Holds one geared rotor drive at the end of a toy quadcopter's arm. Datum: rotor shaft axis at the shell seam, x outward, z up.

- Motor: 7 × 20 mm can, shaft down, axis at x −15, can from z −6.5 to 13.5; about 1 W of heat in hover. Its two 0.7 mm leads leave at the top end and run inward through the arm. It must be replaceable.
- Two bronze bushes, 2 × 4 × 3 mm: outer faces at z −6.2 and 12.
- Main gear: radius 13.24, below z −7.1; only its hub, 4 mm across, rises to z −6.4.
- Cup in the lower shell: teardrop rim at z 0, radius 16.2 round the rotor and 6.7 round the motor, wall 0.9; floor at z −10.1 with holes for 1.4 mm screws at (−14.2, ±5.05).
- Arm cover ends at x −26, 15.4 wide, 9 high.
- Guard: sits at z 4.5; one 1.4 mm screw at radius 14.2 on x, two locating points at radius 13, ±56°.
- Blades sweep above z 20.
- Loads: 0.48 N lift, 5.6 mN·m; 7.6 mN·m for 0.3 s if the rotor is blocked. Room air, varying humidity.
- 400,000 a year; at most two mould slides.

Gear centres matter most, so the motor's bore and both bush seats are in one moulding. PA6 is tough and stands the motor's warmth, but it swells in humid air. The bush seats are therefore 3.9 mm for 4 mm bushes, to stay tight.

The bushes' outer faces are 18.2 mm apart. With 0.03 mm of shaft clearance, a blade tip 67.5 mm out wanders only 0.03 × 67.5/18.2 = 0.11 mm.

A long bore needs draft and would grip the can only at one end. Three straight crush ribs, biting 0.05 mm, hold it all along. A 1.2 mm hole in the cap lets a pin push a worn motor out, once the rotor shaft has been drawn with its gear: the gear lies 13.24 − (15 − 3.5) = 1.74 mm under the can's edge. Windows on both sides of the cap expose the can to the air; they take the two slides.

Two legs reach down beside the gear to the cup's floor for the screws. Four lugs dip 1.2 mm into the rim to locate the carrier. The guard gets a screw boss and two 2.4 mm posts. The skin is about 0.9 mm. The wall is thicker round the can in the cap, 1.9 mm, and round the shaft between the bush seats, 2.8 mm; these places cool last and set the moulding time.

The part in CadQuery (millimetres):

```python
"""Motor carrier."""

import math
import cadquery as cq

DRAFT = 0.7
SMALL_PILOT = 1.1
ARM = 100                                       # centre to rotor shaft
WALL = 0.9
ARM_END = 74
MODULE = 0.4
WHEEL_TEETH = 65
PINION_TEETH = 10
OFFSET = MODULE * (WHEEL_TEETH + PINION_TEETH) / 2
POD_R, POD_TAIL_R, POD_H, CUP_H = 16.5, 7, 4.5, 11
NECK = [(ARM_END - ARM + 0.2, 7.7, 9), (-18, 6.7, 8.7), (-13.5, 4.6, 7)]                # x, half width, height
TOWER_D, TOWER_H, SPIRE_D, SPIRE_H = 8.2, 8.5, 5.6, 12
CAP_D, CAP_H, CAP_HOLE, CAP_SLOT = 10.8, 16, 1.2, (2.4, 8.8, 13)                        # the slot's width, sill and head
MOTOR_D = 7
MOTOR_L = 20
MOTOR_Z = -6.5
CRUSH_RIBS = (0, 130, -130)
CRUSH = 0.05
CARRIER_SCREW = (-14.2, 5.05)
BUSH_D, BUSH_L, BUSH_Z, BUSH_PRESS = 4, 3, -6.2, 0.1    # the seat stays tight when its nylon has swollen in room air
SHAFT_D = 2
EYE_R = 14.2
SIDE_EYE = (13, 56)
EYE_H = 3.4
EYE_POST = 2.4
EYE_CAP = 0.7


def group(*shapes):
    """Several solids on one workplane, to be joined or cut together."""
    return cq.Workplane("XY").newObject(list(shapes))


def post(x, y, root, tip, d, draft=DRAFT):
    """A round boss or cored hole along z, d across at its tip and drafted toward its root."""
    high = abs(tip - root)
    plane = cq.Plane(origin=(x, y, root), xDir=(0.8, 0.6, 0), normal=(0, 0, tip - root))
    return cq.Solid.makeCone(d / 2 + high * math.tan(math.radians(draft)), d / 2, high).moved(cq.Location(plane))


def rod(x, y, z0, z1, d):
    return cq.Solid.makeCylinder(d / 2, abs(z1 - z0), cq.Vector(x, y, min(z0, z1)))


def block(x0, x1, y0, y1, root, tip, draft=DRAFT):
    """A rib, pad or pocket along z, sized at its tip and drafted toward its root."""
    more = abs(tip - root) * math.tan(math.radians(draft))
    (x0, x1), (y0, y1) = sorted((x0, x1)), sorted((y0, y1))
    wedge = cq.Solid.makeWedge(x1 - x0, abs(tip - root), y1 - y0, -more, -more, x1 - x0 + more, y1 - y0 + more)
    plane = cq.Plane(origin=(x0, y1 if root > tip else y0, tip), xDir=(1, 0, 0), normal=(0, -1 if root > tip else 1, 0))
    return wedge.moved(cq.Location(plane))


def polar(radius, angle):
    return radius * math.cos(math.radians(angle)), radius * math.sin(math.radians(angle))


def turn(shape, angle):
    return shape.rotate(cq.Vector(0, 0, 0), cq.Vector(0, 0, 1), angle)


def shoulder(rim, crown, full):
    """The rounding from a rim, which it leaves with 3 degrees of draft, up or down to a crown."""
    high, across = cq.Vector(0, 0, crown.z - rim.z), cq.Vector(crown.x - rim.x, crown.y - rim.y, 0)
    lean = across.normalized() * (high.Length * math.tan(math.radians(3)))
    return cq.Edge.makeBezier([rim, rim + (high + lean) * full, crown - across * full, crown])


def teardrop(radius, tail, z=0.0):
    """The pod's plan: a circle round the rotor shaft and a smaller one round the motor."""
    angle = 90 + math.degrees(math.asin((radius - tail) / OFFSET))
    (hx, hy), (bx, by) = polar(radius, angle), polar(tail, angle)
    return (
        cq.Workplane("XY", origin=(0, 0, z))
        .moveTo(hx, -hy)
        .threePointArc((radius, 0), (hx, hy))
        .lineTo(bx - OFFSET, by)
        .threePointArc((-OFFSET - tail, 0), (bx - OFFSET, -by))
        .close()
    )


def pod(radius, tail, start, end, taper, edge):
    """The dome of a pod, or the room in it."""
    return teardrop(radius, tail, start).extrude(end - start, taper=taper).faces(">Z").edges().fillet(edge).val()


def oval(width, root, tip, draft=DRAFT):
    """A round-ended pad along z from the rotor shaft to the motor, sized at its tip."""
    radius = width / 2 + abs(tip - root) * math.tan(math.radians(draft))
    return teardrop(radius, radius, root).extrude(tip - root, taper=draft).val()


def neck(inset=0.0):
    """The carrier's half of the arm; with an inset, the tunnel for the motor's leads."""
    rows = [(NECK[0][0] - 1, *NECK[0][1:]), (-OFFSET - 4.4, *NECK[1][1:])] if inset else NECK
    sections = []
    for x, half, high in rows:
        rims, crown = [cq.Vector(x, side * (half - inset), -inset) for side in (1, -1)], cq.Vector(x, 0, high - inset)
        sections.append(cq.Wire.assembleEdges([shoulder(rims[0], crown, 0.6), shoulder(rims[1], crown, 0.6), cq.Edge.makeLine(*rims)]))
    return cq.Solid.makeLoft(sections, True)


EYES = [(EYE_R, 0), polar(*SIDE_EYE), polar(SIDE_EYE[0], -SIDE_EYE[1])]


def cap_slots():
    """The windows through which the motor's can shows, one on each side."""
    wide, sill, head = CAP_SLOT
    slot = block(-wide / 2, wide / 2, (sill - head) / 2, (head - sill) / 2, CAP_D / 2 + 1, MOTOR_D / 2 - 0.5, 1)
    slot = slot.moved(cq.Location(cq.Vector(-OFFSET, 0, (sill + head) / 2), cq.Vector(1, 0, 0), -90))
    return [slot, slot.mirror("XZ")]


motor, legs = -OFFSET, [(CARRIER_SCREW[0], side * CARRIER_SCREW[1]) for side in (1, -1)]

body = (
    cq.Workplane(obj=pod(POD_R, POD_TAIL_R, 0, POD_H, 5, 3.2))
    .union(group(neck(), oval(TOWER_D, POD_H - 0.5, TOWER_H, 2)))
    .union(group(
        post(motor, 0, 1, CAP_H, CAP_D, 1),
        post(0, 0, TOWER_H - 0.5, SPIRE_H, SPIRE_D, 1),
        *(post(x, y, 1, POD_H, 4) for x, y in EYES[:1]),
    ))
    .faces(">Z").edges().fillet(0.6)
)
body = body.union(group(*(post(x, y, POD_H - 0.7, POD_H + EYE_H - EYE_CAP - 0.1, EYE_POST, 0.5) for x, y in EYES[1:])))
body = body.cut(group(
    pod(POD_R - 0.8, POD_TAIL_R - 0.8, -1, POD_H - 0.9, 5, 2.4),
    neck(0.9),
    block(motor + 5.2, -3.3, -3.1, 3.1, 0, TOWER_H - 0.9, 2),
))
roof = block(-ARM, ARM, -ARM, ARM, 0.5, CAP_H, 0).cut(pod(POD_R - 0.4, POD_TAIL_R - 0.4, -1, POD_H - 0.45, 5, 2.8))

# Bearing tube, motor sleeve, screw legs, guard boss and locating lugs
body = body.union(group(
    post(0, 0, POD_H - 0.5, BUSH_Z, SPIRE_D),
    post(motor, 0, POD_H - 0.5, MOTOR_Z, MOTOR_D + 1.9),
    *(post(x, y, POD_H, WALL - CUP_H, 2.9, 0.6).cut(roof) for x, y in legs),
    block(motor + 3.8, -2.4, -0.4, 0.4, TOWER_H - 0.5, MOTOR_Z + 2),
    post(EYE_R, 0, POD_H - 0.5, 0, 2.9),
))
for angle in (30, 100, -100, -30):
    lugs = (block(13.6, POD_R - 0.7, -0.45, 0.45, POD_H, 0), block(13.5, POD_R - 1.5, -0.5, 0.5, POD_H, -1.2))
    body = body.union(group(*(turn(s, angle).cut(roof) for s in lugs)))

# The motor's bore has draft; three straight crush ribs grip the can, and a pin through the cap's hole pushes a worn motor out
top, seat = MOTOR_Z + MOTOR_L, BUSH_D - BUSH_PRESS
ribs = [turn(block(MOTOR_D / 2 - CRUSH, MOTOR_D, -0.2, 0.2, MOTOR_Z + 0.5, top + 1, 0), angle) for angle in CRUSH_RIBS]
bore = post(0, 0, MOTOR_Z, top, MOTOR_D + 0.1, 0.6).cut(*ribs).moved(cq.Location(cq.Vector(motor, 0, 0)))
body = body.cut(group(
    rod(0, 0, BUSH_Z, BUSH_Z + BUSH_L, seat),
    rod(0, 0, SPIRE_H - BUSH_L, SPIRE_H, seat),
    post(0, 0, BUSH_Z, SPIRE_H - 1, SHAFT_D + 0.6),
    post(0, 0, BUSH_Z, BUSH_Z + 0.3, seat - 0.1, 35),
    post(0, 0, SPIRE_H, SPIRE_H - 0.3, seat - 0.1, 35),
    bore,
    post(motor, 0, MOTOR_Z, MOTOR_Z + 1.5, MOTOR_D - 0.15, 10),
    rod(motor, 0, MOTOR_Z, CAP_H - 0.9, MOTOR_D - 1.4),
    block(motor - 4.6, motor, -1.1, 1.1, MOTOR_Z - 1, CAP_H - 0.9, 0.6),
    *cap_slots(),
    rod(motor, 0, top, CAP_H, CAP_HOLE),
    *(post(x, y, WALL - CUP_H, WALL - CUP_H + 5, SMALL_PILOT - 0.1, 0.5) for x, y in legs),
    rod(EYE_R, 0, 0, POD_H, SMALL_PILOT),
))

result = body
```
